We need a cover for a stepper pipette's head. It holds down the dose dial, which the thumb reaches in front and the eye reads from behind.

Heights are from the ledge it sits on, distances from the button stem's axis. The body's rim forms a recess 1.7 mm deep, 51.8 mm long and 45.3 mm wide, with its back 29.2 mm behind the axis. The back is rounded to 16.2 mm, the front corners to 21.7 mm. A groove in its wall, 0.8 mm deep, runs from 0 to 1 mm.

The dial is 40 mm across at 1.2 mm, 34 mm at 7.8 mm. Its greased ring, 16.2 mm across, pushes up at 8.7 mm with 8 N. Its marks, up to 6.7 mm wide, show 10.2 to 13.8 mm behind the axis. The stem is 13.2 mm across and slides.

Detergent wipes; 10,000 a year.

The cap is a thrust face for the dial as well as a cover. I mould it in ABS, with a 1.5 mm roof for the dial's ring to bear on. Its underside lies at 8.7 mm while the cap sits on its ledge.

Its skirt has 0.12 mm of clearance in the recess. Four barbs, each 8 mm wide, stand 0.5 mm proud and catch the recess wall by about 0.4 mm. They are sloped underneath to ride in and flat on top to hold against the dial's push. Their tops lie at 0.8 mm and the groove's at 1 mm, so the dial lifts the cap 0.2 mm off its ledge before they hold, and its ring then bears at 8.9 mm. The mould parts along those flat tops, so the barbs need no slides.

Above a low lip, the front is cut away from about 12.5 mm ahead of the axis. Some 7 mm of the dial's rim then stands free for the thumb.

The number window is 5.5 mm long and widens from 7 to 11 mm away from the stem, so all five marks show at once. The stem's hole is 13.6 mm, which leaves 0.2 mm a side.

The part in build123d (millimetres):

```python
"""Cap."""

from functools import cache
from math import acos, atan2, cos, degrees, radians, sin
from build123d import *

RIM = (-31, 18, 24.5, 24.5, 23.5)
RIM_TOP = 168.5
CAP_Z = 166.8
CAP_INSET = 1.95
BARB_INSET, BARB_HEIGHT, BARB_WIDTH = 1.45, 0.8, 8
CAP_TOP, CAP_SLOPE, CAP_ROOF, THUMB_X = 177, 22, 1.5, 12.3
STEM_HOLE_R = 6.65


def polar(r, angle):
    return Vector(r * cos(radians(angle)), r * sin(radians(angle)))


def outline(sizes, z=0, inset=0):
    """A round back, two straight flanks, two corners and a flat front."""
    back, back_r, front, half, corner = sizes
    rear, fore = Vector(back + back_r, 0), Vector(front - corner, half - corner)
    flank = degrees(atan2(fore.Y, fore.X - rear.X) + acos((back_r - corner) / (fore - rear).length))
    a, b = rear + polar(back_r - inset, flank), rear + polar(back_r - inset, 180)
    c, d, e = (fore + polar(corner - inset, angle) for angle in (flank, flank / 2, 0))
    f, g, h, i = (Vector(p.X, -p.Y) for p in (e, d, c, a))
    edges = [Edge.make_line(f, e), Edge.make_three_point_arc(e, d, c), Edge.make_line(c, a),
             Edge.make_three_point_arc(a, b, i), Edge.make_line(i, h), Edge.make_three_point_arc(h, g, f)]
    return Face(Wire(edges)).moved(Pos(0, 0, z))


@cache
def cap_room():
    with BuildPart() as room:
        extrude(outline(RIM, 0, CAP_INSET + 1.2), CAP_TOP - CAP_ROOF - CAP_Z, taper=CAP_SLOPE)
        fillet(room.edges().group_by(Axis.Z)[-1], 1.2)
    return room.part


skirt, top = RIM_TOP - CAP_Z, CAP_TOP - CAP_Z
with BuildPart() as cap:
    extrude(outline(RIM, BARB_HEIGHT, BARB_INSET), -BARB_HEIGHT, taper=30)  # four barbs
    with BuildSketch():
        with PolarLocations(0, 4):
            Rectangle(-RIM[0], BARB_WIDTH, align=(Align.MIN, Align.CENTER))
    extrude(amount=skirt, mode=Mode.INTERSECT)
    extrude(outline(RIM, 0, CAP_INSET), skirt)
    extrude(outline(RIM, skirt, CAP_INSET), top - skirt, taper=CAP_SLOPE)
    fillet(cap.edges().group_by(Axis.Z)[-1], 3.2)
    with BuildSketch(Plane.XZ):  # thumb opening
        with Locations((THUMB_X, skirt + 0.1)):
            Polygon((0.6, 0), (15, 0), (15, 10), (0, 10), align=None)
    extrude(amount=25, both=True, mode=Mode.SUBTRACT)
    fillet([e for e in cap.edges(Select.NEW) if e.center().Z > skirt + 1], 0.6)
    add(cap_room(), mode=Mode.SUBTRACT)
    with BuildSketch(Plane.XY.offset(top)) as holes:
        with Locations((-12, 0)):  # number window
            Trapezoid(11, 5.5, 70, rotation=-90)
        fillet(holes.vertices(), 0.8)
        Circle(STEM_HOLE_R + 0.15)
    extrude(amount=-CAP_ROOF, mode=Mode.SUBTRACT)

result = cap.part
```
